Design the front housing of a C19 outlet, IEC 60320 sheet J, for a rack power unit.

- Datum: outlet's centre on the panel's outer face, z outward.
- Plug side: insert 28 x 20; blades 5 x 2 at (±6.5, -4) and (0, 4), their width along x.
- Panel: steel 1.5 thick, up to 1.8 with paint, opening 39 x 31. The outlet goes in from outside, without tools or screws.
- Room on the panel: 50 wide, 38 high.
- Three contacts of 0.8 brass go in from the rear, jaws 7.5 wide. Each has a flat tab beside it, centred at (14.2, -4.75), (-14.2, -3.25) and (-7.7, 4.75), which ends at z -33. Receptacles need 8 mm of it, and a 1.5 mm back closes the housing. Its tongues, 2 mm high, are welded inside the housing's top and bottom walls.
- Drawing a plug pulls with 60 N.
- 230 V, 16 A; flame-retardant.
- 8,000 a year.

The receptacles and the back leave 23.5 mm behind the panel's face, so the body ends at z -23. It is moulded in flame-retardant PA6, tough enough to snap in.

A 2 mm flange, 42 x 34, stops it outside. One barb above and one below, 6 mm wide, catch behind the panel 1.9 mm from the flange, which passes the thickest painted sheet. Centred, each overlaps the steel by 0.55 mm; with the body pushed to one side, the worse one keeps 0.3 mm. At 30 N that is 30/(6 x 0.3) = 17 MPa. The flange is notched in front of each barb, so the mould needs no slides.

The well is 16 mm deep round the insert, over a floor of 1.5 mm. Behind the floor, walls separate line, neutral and earth. The insert is hollowed for the contacts, and again beside the earth contact, because thick nylon there would sink.

A slotted rib holds each contact upright by its tab, with 0.15 mm a side, so the jaws stay under their slots when a receptacle is pushed on.

CAD program (FreeCAD, mm):

```python
"""C19 body."""

import math
import FreeCAD as App
import Part
from FreeCAD import Vector

PANEL = 1.5
TAB = (6.3, 0.8)
DRAFT, COVE = 0.5, 0.4  # degrees; radius of inside corners
OUTLET_WALL = 1.5
OUTLET_CORNER = 2.3
BARB = 6
BARB_HIGH = 0.8
BARB_LEAD = 5
BARB_Z, FLANGE_COVE = -PANEL - 0.4, 0.15  # room for a sheet of 1.6 with 0.1 of coat a side; the cove clears the cut-out's edge
C19_BLADE = 5
BLADE_SLOT = 2.5
C19_WELL, C19_INSERT, C19_BLADES = (35.5, 27.5), (28, 20), [(6.5, -4), (-6.5, -4), (0, 4)]  # IEC 60320 sheet J; blades in the order L, N, PE, clockwise on its face
C19 = (C19_WELL[0] + 2 * OUTLET_WALL, C19_WELL[1] + 2 * OUTLET_WALL)
OUTLET_FACE = 2
OUTLET_RIM = 1.75
WELL_FLOOR = -14
OUTLET_BACK = -23
OUTLET_DECK, OUTLET_ROOF = WELL_FLOOR - OUTLET_WALL, OUTLET_FACE - 1.9
C19_LANE, C19_LANES = (17, 13), [(u * 9.15, v * 7.15) for u in (-1, 1) for v in (-1, 1)]  # the upper two are one, for the earth contact
C19_POCKET, C19_POCKETS = (11.5, 7.5), [(x, math.copysign(4.7, y)) for x, y in C19_BLADES]
C19_CORING, C19_CORINGS = (5, C19_POCKET[1]), [(way * 9.75, C19_POCKETS[-1][1]) for way in (-1, 1)]
C19_RIB, C19_RIB_X, C19_RIB_Z, C19_RIB_PLAY = 1.2, 6.5, -20.5, 0.15  # a slotted rib holds each contact upright by its tab, so far from its blade
C19_JAW = (7.5, 0.7, -7)  # width, gap at rest and where they touch: the jaws press a blade with 13.5 N
C19_TAB_Y = -(C19_JAW[1] + TAB[1]) / 2  # the tabs lie in line with the straight jaw
Z = Vector(0, 0, 1)


def prism(points, along):
    return Part.Face(Part.makePolygon(points + points[:1])).extrude(along)


def lean(span, taper):
    return abs(span[1] - span[0]) * math.tan(math.radians(taper))


def bar(width, length, span, taper=0):
    """A bar along y between two heights; with taper, its long sides lean in by that draft."""
    x, y = width / 2, length / 2
    end = x - lean(span, taper)
    return prism([Vector(-x, -y, span[0]), Vector(x, -y, span[0]), Vector(end, -y, span[1]), Vector(-end, -y, span[1])], Vector(0, length, 0))


def pad(size, span, radius, taper=0, at=(0, 0)):
    """A block with round corners between two heights; with taper, its walls lean in by that draft."""
    x, y = size[0] / 2 - radius, size[1] / 2 - radius
    (low, low_radius), (high, high_radius) = sorted(zip(span, (radius, radius - lean(span, taper))))
    if taper:
        corner = Part.makeCone(low_radius, high_radius, high - low, Vector(0, 0, 0), Z, 90)
    else:
        corner = Part.makeCylinder(radius, high - low, Vector(0, 0, 0), Z, 90)
    parts = [bar(size[1], 2 * x, span, taper).rotated(Vector(0, 0, 0), Z, 90)]
    for u, v, turn in [(1, 1, 0), (-1, 1, 90), (-1, -1, 180), (1, -1, 270)]:
        parts.append(corner.rotated(Vector(0, 0, 0), Z, turn).translated(Vector(u * x, v * y, low)))
    block = bar(size[0], 2 * y, span, taper).multiFuse(parts).removeSplitter()
    return block.translated(Vector(at[0], at[1], 0))


def grown(size, by):
    return size[0] + by, size[1] + by


def edges_at(shape, z, within=C19_WELL):
    """The level edges at a height whose centres lie within a rectangle of this size."""
    return [
        e for e in shape.Edges
        if abs(e.BoundBox.ZMin - z) < 0.01 and abs(e.BoundBox.ZMax - z) < 0.01
        and abs(e.CenterOfMass.x) < within[0] / 2 and abs(e.CenterOfMass.y) < within[1] / 2
    ]


C19_WAYS = [1, -1, -1]  # the side on which the tabs of L, N and PE lie

# Flange and body, with snap barbs above and below that lie behind notches in the flange
body = pad(grown(C19, 2 * OUTLET_RIM), (0, OUTLET_FACE), 1.5)
body = body.fuse(pad(C19, (0, OUTLET_BACK), OUTLET_CORNER, DRAFT)).removeSplitter()
body = body.makeFillet(FLANGE_COVE, edges_at(body, 0, grown(C19, 1)))
half = C19[1] / 2
notch = Part.makeBox(BARB + 0.4, OUTLET_RIM + 0.1, OUTLET_FACE - BARB_Z, Vector(-BARB / 2 - 0.2, half - 0.1, BARB_Z))
barb = [(half - 0.5, BARB_Z), (half + BARB_HIGH, BARB_Z), (half + BARB_HIGH, BARB_Z - 0.5), (half - 0.5, BARB_Z - BARB_LEAD)]
barb = prism([Vector(-BARB / 2, y, z) for y, z in barb], Vector(BARB, 0, 0))
for turn in (0, 180):
    body = body.cut(notch.rotated(Vector(0, 0, 0), Z, turn))
    body = body.fuse(barb.rotated(Vector(0, 0, 0), Z, turn)).removeSplitter()

# Well and insert
body = body.cut(pad(C19_WELL, (OUTLET_FACE, WELL_FLOOR), 1, DRAFT))
body = body.fuse(pad(C19_INSERT, (WELL_FLOOR, OUTLET_FACE), 3, DRAFT)).removeSplitter()

# Hollows from the outlet's back up to the deck under its well
for at in C19_LANES[::2]:
    body = body.cut(pad(C19_LANE, (OUTLET_BACK, OUTLET_DECK), 2 * COVE, DRAFT, at))
wide_lane = (C19_LANE[0] + 2 * C19_LANES[-1][0], C19_LANE[1])
body = body.cut(pad(wide_lane, (OUTLET_BACK, OUTLET_DECK), 2 * COVE, DRAFT, (0, C19_LANES[-1][1]))).removeSplitter()

# Lead-ins for the contacts, and for the tongues of the back
body = body.makeChamfer(0.2, edges_at(body, OUTLET_BACK))
for z in (WELL_FLOOR, OUTLET_DECK):
    body = body.makeFillet(COVE, edges_at(body, z))

# Hollows from the lanes on into the insert
for size, places in [(C19_POCKET, C19_POCKETS), (C19_CORING, C19_CORINGS)]:
    for at in places:
        body = body.cut(pad(size, (OUTLET_DECK - COVE, OUTLET_ROOF), 2 * COVE, DRAFT, at))
body = body.removeSplitter()
body = body.makeFillet(COVE, edges_at(body, OUTLET_ROOF))

# Blade slots
slot = (C19_BLADE + 2 * COVE, BLADE_SLOT)
for at in C19_BLADES:
    body = body.cut(pad(slot, (OUTLET_ROOF - COVE, OUTLET_FACE), COVE, at=at))
    body = body.cut(pad(grown(slot, 1), (OUTLET_FACE, OUTLET_FACE - 0.6), COVE + 0.5, 45, at))  # lead-in

# Slotted ribs
half = TAB[1] / 2 + C19_RIB_PLAY
right = [(half - 0.04, OUTLET_DECK), (half, C19_RIB_Z + 1), (half + 0.6, C19_RIB_Z)]
tab_slot = right + [(-y, z) for y, z in right[::-1]]
for (x, y), way in zip(C19_BLADES, C19_WAYS):
    rib_x, lane_y, tab_y = x + way * C19_RIB_X, math.copysign(C19_LANES[-1][1], y), y + way * C19_TAB_Y
    rib = bar(C19_RIB, C19_LANE[1] + COVE, (OUTLET_DECK, C19_RIB_Z), DRAFT).translated(Vector(rib_x, lane_y, 0))
    rib = rib.cut(prism([Vector(rib_x - C19_RIB, tab_y + u, z) for u, z in tab_slot], Vector(2 * C19_RIB, 0, 0)))
    body = body.fuse(rib).removeSplitter()

result = body
Part.show(result)
```
